An encoder at the back of a servo motor needs a watertight cover that also carries its cable receptacle. A fitter takes it off to change the encoder, often after years in oil mist.

Datum: the joint face, z = 0, z away from the motor, y up.
- Motor: bore 100 H7, 7 deep, with a lead-in; flat seat 117 across; M3 threads 7 deep on a 109 circle, at 20° and its quarter turns. The joint takes a 2 mm O-ring.
- Encoder: 48 across, ending at z = 21.5. Its harness loops round it out to radius 40.
- Receptacle: base 28 mm square, centred on x = 34, z = 15, seat at y = 61; four M2.5 screws, 22.6 apart; gasket 26.6 x 1. Seven 1 mm cores pass down through it.

Room: 50 mm behind the joint. There is no load but handling and water jets. 10,000 covers a year.

The receptacle stands off to one side at right angles to the axis, so the cover is a pot with a turret, die-cast in A380. One slide forms the well under the receptacle; it opens into the pot, and the harness runs straight down.

The pot is 100 mm across and 36 mm long with a 3 mm end wall. Its room is about 93 mm across, enough for the 80 mm harness loop.

A turned spigot of 99.9 mm, 6.5 mm long, carries the O-ring. The 0.1 mm of play does no harm, because the cover locates nothing precise. The 4 mm flange has four 3.4 mm holes.

The turret's top is faced at y = 61 and tapped M2.5. Its gasket seat is 0.8 mm deep, so the base ends up on metal with the gasket squeezed by a fifth. Two notches, 1.5 mm deep under the flange's edge, let a lever break a stuck joint.

CAD program (build123d, mm):

```python
"""Encoder cover."""

from functools import cache
from math import cos, radians, sin, tan
from build123d import *

FRAME = 130
STOCK = 0.5  # on cast faces that are machined
COVER_PLAY = 0.1
LEAD_IN = 0.6
GROOVE_W = 2.6
GROOVE_DEPTH = 1.6
GROOVE_AT = 2.2
TAP_DRILL = {2.5: 2.05, 3: 2.5, 4: 3.3, 5: 4.2, 6: 5}
PITCH = {2: 0.4, 2.5: 0.45, 3: 0.5, 4: 0.7, 5: 0.8, 6: 1}
PAD_W = 30
SEAT_D = 117
COVER_D, COVER_L, COVER_WALL, COVER_EDGE = 100, 36, 3, 4
COVER_FLANGE_T, COVER_SPIGOT_L, COVER_ROOM_D = 4, 6.5, 93
PRY_TURNS, PRY_CIRCLE, PRY_D, PRY_DEPTH = (80, 260), 119, 10, 1.5  # two notches for levering the cover off
COVER_CIRCLE = 109
COVER_SCREW_TURN = 20
COVER_CLEAR = 3.4
TURRET_X, TURRET_TOP, TURRET_AT = 34, 61, 15
TURRET_WELL_D, TURRET_FLOOR = 22, 28
BASE_HOLES = 22.6
BASE_THREAD = 5.5
GASKET_SEAT_D = 27
GASKET_SEAT_DEPTH = 0.8


def polar(radius, angle):
    return radius * cos(radians(angle)), radius * sin(radians(angle))


def outline(points, plane=Plane.XY):
    """A closed outline through (x, y) or (x, y, corner radius)."""
    with BuildSketch(plane) as sketch:
        Polygon(*[p[:2] for p in points], align=None)
        for x, y, *radius in points:
            if radius:
                fillet(sketch.vertices().sort_by_distance((x, y, 0))[0], radius[0])
    return sketch.sketch


def section(points):
    """Half a section through (radius, z), to be revolved about z."""
    return outline(points, Plane.XZ)


def drill_depth(d, thread):
    return thread + 3 * PITCH[d]


def tapped(d, thread):
    """The room of a blind tapped hole that enters at z = 0 and runs to -z."""
    core, depth = TAP_DRILL[d] / 2, drill_depth(d, thread)
    with BuildPart() as hole:
        revolve(section([(0, 0), (d / 2, 0), (d / 2, -thread), (core, -thread), (core, -depth), (0, -depth - core * tan(radians(20)))]), Axis.Z)
    return hole.part


def spigot(register_d, play, length, face, way):
    """Half the outline of a turned spigot with its O-ring groove, from the joint face to its tip."""
    r, root = (register_d - play) / 2, register_d / 2 - GROOVE_DEPTH
    steps = [(r, 0), (r, GROOVE_AT), (root, GROOVE_AT), (root, GROOVE_AT + GROOVE_W), (r, GROOVE_AT + GROOVE_W), (r, length - LEAD_IN), (r - 2 * LEAD_IN, length + LEAD_IN)]
    return [(radius, face + way * z) for radius, z in steps]


def receptacle_seat():
    """What is cut for a receptacle whose base stands on z = 0: the face, the gasket's seat and four threads."""
    with BuildPart() as seat:
        Box(PAD_W + 4, 2 * PAD_W, 3, align=(Align.CENTER, Align.CENTER, Align.MIN))
        Cylinder(GASKET_SEAT_D / 2, GASKET_SEAT_DEPTH, align=(Align.CENTER, Align.CENTER, Align.MAX))
        with Locations(*BASE_SCREWS):
            add(tapped(2.5, BASE_THREAD))
    return seat.part


COVER_SCREWS = [polar(COVER_CIRCLE / 2, COVER_SCREW_TURN + a) for a in range(0, 360, 90)]
BASE_SCREWS = [(i * BASE_HOLES / 2, j * BASE_HOLES / 2) for i in (-1, 1) for j in (-1, 1)]
FAR = FRAME  # a radius beyond every piece
COVER_SPIGOT = spigot(COVER_D, COVER_PLAY, COVER_SPIGOT_L, 0, -1)
PRY_NOTCHES = [polar(PRY_CIRCLE / 2, a) for a in PRY_TURNS]


def turret_well(height):
    """The cored well under the encoder receptacle, up to that height."""
    with BuildPart() as well:
        with Locations(Location((TURRET_X, TURRET_FLOOR, TURRET_AT), (-90, 0, 0))):
            Cone(TURRET_WELL_D / 2 - 1, TURRET_WELL_D / 2 - 1 + (height - TURRET_FLOOR) * tan(radians(1.8)), height - TURRET_FLOOR, align=(Align.CENTER, Align.CENTER, Align.MIN))
        fillet(well.edges().sort_by(Axis.Y)[0], 2)
    return well.part


@cache
def cover_room():
    inside = COVER_L - COVER_WALL
    with BuildPart() as room:
        revolve(section([(0, -COVER_SPIGOT_L), (COVER_ROOM_D / 2 + 0.3, -COVER_SPIGOT_L), (COVER_ROOM_D / 2 - 0.7, inside, 2), (0, inside)]), Axis.Z)
    return room.part


@cache
def cover_body():
    """The cover's outside as cast."""
    r, left, right, top = COVER_D / 2, TURRET_X - PAD_W / 2 - 0.5, TURRET_X + PAD_W / 2 + 0.5, TURRET_TOP + 1
    with BuildPart() as cover:
        # Turret of the encoder receptacle
        extrude(outline([(left, 30), (left + 18, 14), (right, TURRET_FLOOR - 3, 4), (right, top, 1), (left, top, 1)], Plane.XY.offset(-STOCK)), amount=TURRET_AT + PAD_W / 2 + STOCK, dir=(0, 0, 1), taper=1)
        fillet(cover.edges().group_by(Axis.Z)[-1], 0.4)
        revolve(section([
            (0, -COVER_SPIGOT_L), (r + 0.3, -COVER_SPIGOT_L), (r + STOCK, -STOCK), (SEAT_D / 2, -STOCK),
            (SEAT_D / 2 - 0.15, COVER_FLANGE_T, 0.8), (r, COVER_FLANGE_T, 1), (r - 0.65, COVER_L, COVER_EDGE), (0, COVER_L)]), Axis.Z)
    return cover.part


@cache
def cover_casting():
    with BuildPart() as cover:
        add(cover_body())
        add(cover_room(), mode=Mode.SUBTRACT)
        add(turret_well(TURRET_TOP + 2), mode=Mode.SUBTRACT)
    return cover.part


with BuildPart() as cover:
    add(cover_casting())
    revolve(section([(FAR, 0), *COVER_SPIGOT, (FAR, -COVER_SPIGOT_L - LEAD_IN)]), Axis.Z, mode=Mode.SUBTRACT)
    with Locations(*COVER_SCREWS):
        Hole(COVER_CLEAR / 2)
    with Locations(*PRY_NOTCHES):
        Cylinder(PRY_D / 2, 2 * PRY_DEPTH, mode=Mode.SUBTRACT)
    with Locations(Location((TURRET_X, TURRET_TOP, TURRET_AT), (-90, 0, 0))):
        add(receptacle_seat(), mode=Mode.SUBTRACT)

result = cover.part
```
